Design the piston for a 96-channel pipetting head that must draw 1000 µL a channel in a 31 mm stroke. At 96 for each of 300 instruments, that makes 28,800 a year.

All heights are from the underside of the cylinder block. The piston moves in a 7 mm bore, through a standing O-ring of 1 mm cord in an 8.2 mm gland, 42.7 to 44 mm up. It must never leave that ring. A nozzle's spigot fills the bore up to 4 mm and must not be hit.

The piston hangs in a plate with 6.7 mm holes and, above them, recesses 8.1 mm wide and 1.6 mm deep, closed by a second plate. The recess floors travel between 49.4 and 86.4 mm. Seal drag is estimated at 110 / 96 = 1.1 N a piston. It works in room air at 10 to 30 °C.

Volume and seal together settle the diameter. At 6.5 mm the piston displaces 33.2 mm² x 31 mm = 1029 µL, and the cord lies in a gap of (8.2 - 6.5) / 2 = 0.85 mm, squeezed 15 %.

The length below the head is 45 mm. At the bottom of its travel the piston then ends 0.4 mm above the spigot, and at the top it still reaches 1.3 mm below the gland. A taper 0.8 mm long at its end leads it into the ring.

The head is 7.8 mm wide and 1.5 mm thick. That leaves 0.1 mm of end play, and the stem has 0.1 mm all round in its hole, so each piston can centre itself in its ring.

At 28,800 a year cold heading pays: the head uses up only 72 / 33.2 = 2.2 mm of stock, while turning from 8 mm bar would cut a third away. The stainless steel 304 stem is ground because the ring rubs on it.

CAD program (OpenSCAD, mm):

```openscad
// Piston, head up. Z = 0 is the underside of its head, which lies on the recess floor,
// 49.4 to 86.4 mm above the underside of the cylinder block.

$fn = 96;

PISTON_D = 6.5;
PISTON_L = 45;
PISTON_HEAD_D = 7.8;
PISTON_HEAD_H = 1.5;

r = PISTON_D / 2;

rotate_extrude()
    polygon([
        [0, -PISTON_L],
        [r - 0.3, -PISTON_L],
        [r, 0.8 - PISTON_L],
        [r, 0],
        [PISTON_HEAD_D / 2, 0],
        [PISTON_HEAD_D / 2, PISTON_HEAD_H],
        [0, PISTON_HEAD_H]
    ]);
```
